Under a picking robot's wrist hangs a tool foot. One plate joins the foot's front end to the wrist pin and takes the force of the rod that keeps the tool level.

Datum: pin axis; x right, y up, seen from the front.
- Pin: ground seat, 19.98 mm. The foot, not the pin, sets the plate's place along the axis, yet the joint must end up without play.
- Foot: 52 mm wide, with a groove 12.1 wide whose floor lies at y = -74. M6 screws come up through it at x = ±15.
- Rod: its ball joint is bolted by an M8 screw to the plate's front, 90 mm from the axis at 155° from +x. It pushes or pulls with 450 N, in a plane 13.6 mm ahead of the plate's middle.
- Weight and lift: 150 N.

It moves with the tool, so keep it light. 120 a year.

Pin bore, lever tip and foot face set the tool's level together, so I make them in one piece, milled from 12 mm of 6061 and anodised black.

The foot fixes the plate's axial place, so the bore must slide first and grip later. It is 20 mm, with a 4 mm slit running down from it and an M5 screw across the slit, 15 mm below the axis.

The hub has a 16 mm radius, and the sides run straight from it to the foot's full 52 mm. Two M6 threads, 15 mm deep, enter from below. The lever tapers from the hub to an 11 mm radius at the tip, where an M8 thread uses the whole thickness. The weak place is beside the slit, where the M5 screw's head cuts deep into one leg. The other leg is 16 mm wide and 7 thick where the thread crosses it. Even alone it would see 450 × 90 × 6 / (7 × 16²) = 136 MPa. An 8 mm fillet eases the corner where the lever meets the hub.

The part in CadQuery (millimetres):

```python
"""Front upright."""

from math import acos, atan2, cos, degrees, dist, radians, sin
import cadquery as cq

LOWER_LEG, LOWER_ANGLE = 90, 155
LEAD_IN = 0.5
PITCH = {3: 0.5, 4: 0.7, 5: 0.8, 6: 1, 8: 1.25, 12: 1.75, 16: 1.5, 20: 1.5}
TAP_DRILL = {3: 2.5, 4: 3.3, 5: 4.2, 6: 5, 8: 6.8, 12: 10.2, 16: 14.5, 20: 18.5}
CLEAR = {3: 3.4, 4: 4.5, 5: 5.5, 6: 6.6, 8: 9, 10: 11}
COUNTERBORE = {4: 7.5, 5: 9.5, 6: 11, 8: 14}
DRILL_PAST = 3  # pitches of drilled hole below a blind thread
SLIT_W, PINCH_L, PINCH_AT, PINCH_SEAT = 4, 40, 15, 10  # a pinched hub: its slit, and its screw's place and head
JOURNAL_D = 20
LEVER_HUB_R = 16
LEVER_TIP_R = 11
UPRIGHT_T, UPRIGHT_FILLET, UPRIGHT_SCREW_X, UPRIGHT_THREAD = 12, 8, 15, 15
WRIST_DROP = 82  # wrist axis to the tool face
FOOT_W = 52
FOOT_T = 10
FOOT_GROOVE = 2
UPRIGHT_H = WRIST_DROP - FOOT_T + FOOT_GROOVE


def polar(r, angle, centre=(0, 0)):
    return centre[0] + r * cos(radians(angle)), centre[1] + r * sin(radians(angle))


def bearing_to(a, b):
    return degrees(atan2(b[1] - a[1], b[0] - a[0]))


LOWER_TIP = polar(LOWER_LEG, LOWER_ANGLE)


def drill_depth(d, thread):
    return round(thread + DRILL_PAST * PITCH[d])


def tapped(body, face, points, d, thread):
    body = body.cut(face.pushPoints(points).circle(d / 2).extrude(-thread))
    return body.cut(face.pushPoints(points).circle(TAP_DRILL[d] / 2).extrude(-drill_depth(d, thread)))


def pinch_clamp(body, d):
    """A slit down from a hub's bore, and the hole of the screw that draws it shut."""
    slit = (
        cq.Workplane("XY")
        .center(0, -PINCH_L / 2)
        .slot2D(PINCH_L + SLIT_W, SLIT_W, 90)
        .extrude(PINCH_L, both=True)
    )
    face = cq.Workplane("YZ", origin=(PINCH_SEAT, -PINCH_AT, 0))
    return (
        body.cut(slit)
        .cut(face.circle(COUNTERBORE[d] / 2).extrude(PINCH_L))
        .cut(face.circle(CLEAR[d] / 2).extrude(-PINCH_SEAT))
        .cut(face.circle(d / 2).extrude(-PINCH_L))
    )


def lever(length, angle, thickness):
    tip = polar(length, angle)
    flank = degrees(acos((LEVER_HUB_R - LEVER_TIP_R) / length))
    hub = [polar(LEVER_HUB_R, angle + a) for a in (flank, 180, -flank)]
    eye = [polar(LEVER_TIP_R, angle + a, tip) for a in (-flank, 0, flank)]
    return (
        cq.Workplane("XY")
        .moveTo(*hub[0])
        .threePointArc(hub[1], hub[2])
        .lineTo(*eye[0])
        .threePointArc(eye[1], eye[2])
        .close()
        .extrude(thickness / 2, both=True)
    )


heel = (FOOT_W / 2, -UPRIGHT_H)
neck = polar(LEVER_HUB_R, bearing_to((0, 0), heel) + degrees(acos(LEVER_HUB_R / dist((0, 0), heel))))

upright = (
    cq.Workplane("XY")
    .moveTo(*neck)
    .threePointArc((0, LEVER_HUB_R), (-neck[0], neck[1]))
    .lineTo(-heel[0], heel[1])
    .lineTo(*heel)
    .close()
    .extrude(UPRIGHT_T / 2, both=True)
    .union(lever(LOWER_LEG, LOWER_ANGLE, UPRIGHT_T))
)
upright = (
    upright.edges("|Z")
    .edges(cq.selectors.NearestToPointSelector(polar(LEVER_HUB_R, LOWER_ANGLE + 60) + (0,)))
    .fillet(UPRIGHT_FILLET)
)

upright = upright.cut(cq.Workplane("XY").circle(JOURNAL_D / 2).extrude(UPRIGHT_T, both=True))
upright = (
    upright.edges("%CIRCLE")
    .filter(lambda e: abs(e.radius() - JOURNAL_D / 2) < 1e-4)
    .chamfer(LEAD_IN)
)

upright = tapped(
    upright,
    cq.Workplane("XZ", origin=(0, -UPRIGHT_H, 0)),
    [(side * UPRIGHT_SCREW_X, 0) for side in (-1, 1)],
    6,
    UPRIGHT_THREAD,
)
upright = upright.cut(cq.Workplane("XY").moveTo(*LOWER_TIP).circle(8 / 2).extrude(UPRIGHT_T, both=True))
upright = pinch_clamp(upright, 5)

result = upright
```
